A video transmitter rides in the tail of a drone and needs a cover that stops it rattling but lets air and leads through. Heights are from the floor plate; y runs to the nose, in mm.

- Transmitter: 32.5 wide, 30.5 long, 14.5 high, 40 g, centred at (0, -99.5), with its own screws to the floor. At full throttle it weighs 2 N.
- Leads leave at the front and the rear.
- Two nylon collars, 7 across, stand at (±16, -128). Each rises from a ring 9 across whose top is at 6. A printed antenna seat rests above at 18.5. The cover must keep ring and seat pressed apart although prints vary by a few tenths.
- M3 holes in the floor at (±15.25, -77.25) are free for it.
- Propellers sweep past outside x = ±27.
- Outdoors, 0 to 40 °C.
- 300 a year for five years; soft plastics can be moulded but not printed.

Gripping a box and taking up print scatter both call for a material that gives, so the cage is moulded in TPU.

Its room is 0.2 smaller than the transmitter each way at the foot and, through the draft, 0.45 at the transmitter's top. Four ribs under the roof press on it by 0.3. Two sleeves, bored 6.8, grip the 7 mm collars. They are 13.1 long in a space of 12.5, so they push the ring down and the seat up by 0.3 each.

At the front, two ears 2 thick take the M3 screws. Mouths at front and rear pass the leads. Side windows above a 3.5 sill and an 18 x 15 hatch in the 2 mm roof let air through.

All of this opens up or down, so the mould parts at the foot. The flanks and the room have 0.5° of draft. The body is 37 wide and the sleeves reach 41, which is 6.5 inside the propellers on each side.

CAD program (CadQuery, mm):

```python
"""Transmitter cage."""

from math import radians, tan
import cadquery as cq

sides = (1, -1)  # right, left
m3_clear = 3.2
lead_in = 0.4
stretch = 0.2  # the room, at its foot, and the sleeves' bores are this much smaller in all than what they hold
draft = 1
stack_squares = (20, 25.5, 30.5)  # flight controller and transmitter patterns: M2, M2, M3
tail_bay_y = -92.5  # its three patterns take other transmitters, with the cage left off
tail_y = -132
tail_posts = (16, -128)
body_x = 18.5
cage_h, cage_roof_t, cage_sill_h = 18.5, 2, 3.5
cage_front, cage_rear, cage_rake = -82.5, -121, 2
unit_w, unit_l, unit_h, unit_y = 32.5, 30.5, 14.5, -99.5  # DJI O3 air unit, screwed down by a 25.5 pattern of its own
cage_rib_x, cage_rib_t, cage_rib_l, cage_rib_squeeze = 13, 1.4, 4.5, 0.3  # four ribs under the roof press the unit onto the plate
cage_sleeve_squeeze = 0.3  # at each end: the soft sleeves press the rings down and the antenna seat up, and take up the prints' scatter
cage_mouth_w = 22
cage_rear_mouth = [(cage_mouth_w / 2, -117), (14.5, -119), (14.5, tail_y)]
cage_window = [(body_x + 1, -111.5), (15, -106), (15, -93), (body_x + 1, -88.5)]
cage_rear_notch = (8, -113, 5)
cage_front_notch = (7.5, -86.5, 2)
cage_hatch_y, cage_hatch_w, cage_hatch_l, cage_hatch_r = -100.5, 18, 15, 3.5
cage_ear_t, cage_ear_w = 2, 6.4
cage_screw = (stack_squares[2] / 2, tail_bay_y + stack_squares[2] / 2)
fork_h, fork_ring_d = 6, 9
fork_collar_d = 7


def pairs(*points):
    """Each point and its twin on the left side."""
    return [(side * x, y) for x, y in points for side in sides]


def about_y(half):
    """The corners of an outline that is symmetric about the Y axis, from its right half."""
    return [*half, *[(-x, y) for x, y in reversed(half)]]


def flared(wires, height):
    """Solids that rise from the wires and widen by the draft."""
    growth = height * tan(radians(draft))
    return cq.Workplane().newObject(
        [
            cq.Solid.makeLoft([wire, wire.offset2D(growth, "intersection")[0].translate(cq.Vector(0, 0, height))])
            for wire in wires
        ]
    )


def cage_hollow():
    """The unit's room with its ribs, and the front and rear mouths: all that is open from below."""
    roof_z, room_w, room_l = cage_h - cage_roof_t, unit_w - stretch, unit_l - stretch
    room_front, room_rear = unit_y + room_l / 2, unit_y - room_l / 2
    half = [
        *reversed(cage_rear_mouth),
        (cage_mouth_w / 2, room_rear),
        (room_w / 2, room_rear),
        (room_w / 2, room_front),
        (cage_mouth_w / 2, room_front),
        (cage_mouth_w / 2, cage_front + 2 * cage_rake),
    ]
    hollow = cq.Workplane("XY").polyline(about_y(half)).close().extrude(roof_z, taper=draft / 2)
    ribs = (
        cq.Workplane("XY", origin=(0, unit_y, unit_h - cage_rib_squeeze))
        .rarray(2 * cage_rib_x, room_l - cage_rib_l, 2, 2)
        .rect(cage_rib_t, cage_rib_l)
    )
    return hollow.cut(flared(ribs.vals(), cage_h - unit_h))


post_y, web_x, bore = tail_posts[1], cage_rear_mouth[-1][0], fork_collar_d - stretch
cage = (
    cq.Workplane("YZ")
    .polyline(
        [
            (cage_rear, 0),
            (cage_front + cage_rake, 0),
            (cage_front + cage_rake, cage_ear_t),
            (cage_front, cage_h),
            (post_y, cage_h),
            (post_y, fork_h),
            (cage_rear, fork_h),
        ]
    )
    .close()
    .extrude(body_x, both=True)
)

# draft on the flanks
flanks = (
    cq.Workplane("XZ")
    .polyline(about_y([(body_x, 0), (body_x - cage_h * tan(radians(draft / 2)), cage_h)]))
    .close()
    .extrude(-tail_y)
)
cage = cage.intersect(flanks).cut(cage_hollow())

# side windows, open to the top
windows = [
    cq.Wire.makePolygon([cq.Vector(side * x, y, cage_sill_h) for x, y in cage_window], close=True)
    for side in sides
]
cage = cage.cut(flared(windows, cage_h))

# roof openings
roof = cq.Workplane("XY", origin=(0, 0, cage_h - cage_roof_t))
notch_x, notch_y, notch_r = cage_rear_notch
rear_notch = (
    roof.polyline(about_y([(web_x, tail_y), (web_x, cage_rear), (notch_x, notch_y)]))
    .close()
    .extrude(cage_roof_t)
    .edges("|Z")
    .edges(">Y")
    .fillet(notch_r)
)
notch_x, notch_y, notch_r = cage_front_notch
front_notch = (
    cq.Workplane("XY", origin=(0, 0, cage_h - cage_roof_t))
    .polyline(about_y([(notch_x, notch_y), (cage_mouth_w / 2, cage_front + cage_rake)]))
    .close()
    .extrude(cage_roof_t)
    .edges("|Z")
    .edges("<Y")
    .fillet(notch_r)
)
hatch = (
    cq.Workplane("XY", origin=(0, cage_hatch_y, cage_h - cage_roof_t))
    .rect(cage_hatch_w, cage_hatch_l)
    .extrude(cage_roof_t)
    .edges("|Z")
    .fillet(cage_hatch_r)
)
cage = cage.cut(rear_notch).cut(front_notch).cut(hatch)

# sleeves, which grip the nylon collars
sleeves = (
    cq.Workplane("XY", origin=(0, 0, fork_h - cage_sleeve_squeeze))
    .pushPoints(pairs(tail_posts))
    .circle(fork_ring_d / 2)
    .extrude(cage_h - fork_h + 2 * cage_sleeve_squeeze)
)
bores = cq.Workplane("XY").pushPoints(pairs(tail_posts)).circle(bore / 2).extrude(2 * cage_h)
cage = cage.union(sleeves).cut(bores)

# the lower rims of the bores that slide over the collars
cage = (
    cage.edges("%CIRCLE")
    .filter(lambda edge: abs(2 * edge.radius() - bore) < 0.01)
    .edges("<Z")
    .chamfer(lead_in)
)

# front ears
ears = (
    cq.Workplane("XY")
    .pushPoints(pairs((cage_screw[0], (cage_screw[1] + cage_front + cage_rake) / 2)))
    .slot2D(cage_screw[1] - cage_front - cage_rake + cage_ear_w, cage_ear_w, 90)
    .pushPoints(pairs(cage_screw))
    .circle(m3_clear / 2)
    .extrude(cage_ear_t)
)

result = cage.union(ears)
```
